This part closes the underside of a quadcopter's hub. Four flat arms meet there at 55 degrees to the fore-aft axis, gripped between this part and a plate above. Datum: centre of the hub, x forward, y left, mm.

- M3 screws pass up through it at (±15.25, ±15.25), (±26, ±20) and (±34, ±10). Their heads bear on its underside.
- M2 screws for small circuit boards pass at (±10, ±10).
- When a propeller pulls up with 25 N, the inner end of its arm presses down on this part with about 180 N, around (±18, ±5). All four arms can do so at once.
- The aircraft lands on this side, on grass and dusty ground.
- Low mass matters.
- 400 a year.

The part has to spread twelve screw heads and hold up four arm ends, so a flat plate is enough. I rout it from 3 mm carbon-epoxy sheet, with all holes drilled in the same set-up. At 400 a year that needs no tooling.

The worst load is 180 N on each side of the centreline, about 10 mm inboard of the screws at y = ±15.25. On a strip only 10 mm wide between those screws that gives 180 x 10 / 15 = 120 MPa, against 600 MPa for the sheet.

The outline follows the arms. It reaches out at the four corners, leaving about 5 mm of sheet outside the arm screws, and draws in to 43 mm across between them. Overall it is about 81 x 55 mm. M3 holes are 3.2 mm and M2 holes 2.2 mm. A 9 mm hole in the middle takes out material that carries little. There is a shallow notch at each end. The inside corners have radii of 2 mm or more, so one cutter of 2.4 mm goes round everything.

The model, in OpenSCAD:

```openscad
// Bottom plate.

$fn = 96;

CORNERS = [[-1, -1], [1, -1], [1, 1], [-1, 1]];  // signs of x and y: rear right, front right, front left, rear left
BOTTOM_T = 3;
M3_CLEAR = 3.2;
M2_CLEAR = 2.2;
// standard board patterns
STACK = 30.5;
SMALL_STACK = 20;
CLAMP_SCREW = [26, 20];
WAIST_POST = [34, 10];
BOTTOM_EDGE = [[12, 21.5, 10], [27.5, 28, 4], [40.5, 15, 5], [40.5, 6, 3], [35, 2, 2]];
BOTTOM_WINDOW_R = 4.5;
eps = 0.01;

function reversed(list) = [for (i = [len(list) - 1 : -1 : 0]) list[i]];
function unit(v) = v / norm(v);

// The arc of radius r that rounds corner c, between the corners before and after it.
function corner_arc(before, c, after, r) =
    let (
        u = unit(before - c),
        v = unit(after - c),
        half_angle = acos(u * v) / 2,
        centre = c + unit(u + v) * r / sin(half_angle),
        start = c + u * r / tan(half_angle) - centre,
        from = atan2(start.y, start.x),
        sweep = sign(cross(v, u)) * (180 - 2 * half_angle),
        steps = ceil($fn * abs(sweep) / 360)
    )
    [for (i = [0 : steps]) let (a = from + sweep * i / steps) centre + r * [cos(a), sin(a)]];

// A polygon whose corners are [x, y, radius].
module rounded(corners) {
    n = len(corners);
    xy = [for (c = corners) [c[0], c[1]]];
    polygon([
        for (i = [0 : n - 1])
            each corner_arc(xy[(i + n - 1) % n], xy[i], xy[(i + 1) % n], corners[i][2])
    ]);
}

// The corners of an outline that is symmetric about the x axis, from those at +y, rear to front.
function both_sides(half) = concat([for (c = half) [c[0], -c[1], c[2]]], reversed(half));

// The same about the y axis, from the corners at +x.
function both_ends(half) = concat([for (c = reversed(half)) [-c[0], c[1], c[2]]], half);

function four(x, y) = [for (c = CORNERS) [c.x * x, c.y * y]];

function square(size) = four(size / 2, size / 2);

module holes(places, d) {
    for (p = places)
        translate([p.x, p.y, -eps])
            cylinder(d = d, h = BOTTOM_T + 2 * eps);
}

module plate() {
    difference() {
        linear_extrude(BOTTOM_T)
            difference() {
                rounded(both_sides(both_ends(BOTTOM_EDGE)));
                circle(BOTTOM_WINDOW_R);
            }
        holes(concat(square(STACK), four(CLAMP_SCREW.x, CLAMP_SCREW.y), four(WAIST_POST.x, WAIST_POST.y)), M3_CLEAR);
        holes(square(SMALL_STACK), M2_CLEAR);
    }
}

plate();
```
